- Links a fixed post to the swivelling block that carries a 3.2 kg touch screen.
- Datum: post axis, and the collar's top on which the arm rests.
- Post: 25.4 mm diameter, and it rises past the arm. The arm slides up it by 30 mm, turns about it, and must lock by hand tool.
- Swivelling block: turns about a vertical axis on a 32 mm washer, 1.6 mm thick, on top of the arm. Its rear corner sweeps a radius of 21.2 mm and must pass the post.
- An M8 × 30 socket screw comes up from below and must enter the block by about 9 mm. Its head is 13 mm across and 8 mm high. Under the head go a spring and washers, 16 mm across and 4.2 mm high in all.
- The screen's 31.4 N acts about 98 mm beyond the swivel axis.
- In view; cleaned with 70% ethanol.
- Make 300 a year.

The swivel axis is 38 mm from the post. That leaves 38 - 12.7 - 21.2 = 4.1 mm between post and turning block, and a longer reach would only add to the moment.

Play in the bore shows as droop at the screen, so the hub is tall. With a 25.6 mm bore, 44.45 mm high, the screen drops by 0.2 / 44.45 × 136 = 0.6 mm. The hub is 44 mm across, and its 9.2 mm wall holds an M6 set screw that locks the arm.

The outer end is 32 mm across, so the washer bears on its full width. It is 27.45 mm high. A 17 mm counterbore from below, 12.5 mm deep, hides the 12.2 mm of screw head, spring and washers. The 15 mm left above it lets the 30 mm screw reach 9 mm into the block.

The arm is milled from 6061-T6, since hub and outer end are one solid piece with few set-ups, then powder-coated black. The post bore, the 8.2 mm screw hole and the M6 thread are masked: a coat 0.06 to 0.1 mm thick would take 0.12 to 0.2 mm off each bore, which has only 0.2 mm of play.

The part in FreeCAD (millimetres):

```python
"""Swivel arm."""

import FreeCAD as App
import Part
from FreeCAD import Vector
from math import acos, cos, degrees, radians, sin

Z = Vector(0, 0, 1)
NY = Vector(0, -1, 0)
M6 = (6, 1)
POST_D = 25.4
ARM_H = 44.45
ARM_STEP = 17
ARM_REACH = 38
ARM_D = 44
ARM_END_D = 32


def polar(r, angle, z=0):
    return Vector(r * cos(radians(angle)), r * sin(radians(angle)), z)


POST_BORE = POST_D + 0.2
ARM_SCREW_Z = 9
ARM_SINK = 12.5


def arm_plan():
    """The arm from the hub's tangent points out to its round end."""
    lean = degrees(acos((ARM_D - ARM_END_D) / 2 / ARM_REACH))
    end = Vector(ARM_REACH, 0, ARM_STEP)
    a = polar(ARM_D / 2, -lean, ARM_STEP)
    b = end + polar(ARM_END_D / 2, -lean)
    c = end + polar(ARM_END_D / 2, lean)
    d = polar(ARM_D / 2, lean, ARM_STEP)
    edges = [
        Part.LineSegment(a, b).toShape(),
        Part.Arc(b, end + Vector(ARM_END_D / 2, 0, 0), c).toShape(),
        Part.LineSegment(c, d).toShape(),
        Part.LineSegment(d, a).toShape(),
    ]
    return Part.Face(Part.Wire(edges))


arm = Part.makeCylinder(ARM_D / 2, ARM_H)
arm = arm.fuse(arm_plan().extrude(Vector(0, 0, ARM_H - ARM_STEP))).removeSplitter()

# The cutters start 1 mm outside the part
arm = arm.cut(Part.makeCylinder(POST_BORE / 2, ARM_H + 2, Vector(0, 0, -1), Z))
arm = arm.cut(Part.makeCylinder(8.2 / 2, ARM_H - ARM_STEP + 2, Vector(ARM_REACH, 0, ARM_STEP - 1), Z))
arm = arm.cut(Part.makeCylinder(17 / 2, ARM_SINK + 1, Vector(ARM_REACH, 0, ARM_STEP - 1), Z))

# M6 thread, through the wall into the post bore
arm = arm.cut(Part.makeCylinder(M6[0] / 2, 11 + 1, Vector(0, ARM_D / 2 + 1, ARM_SCREW_Z), NY))

result = arm
Part.show(result)
```
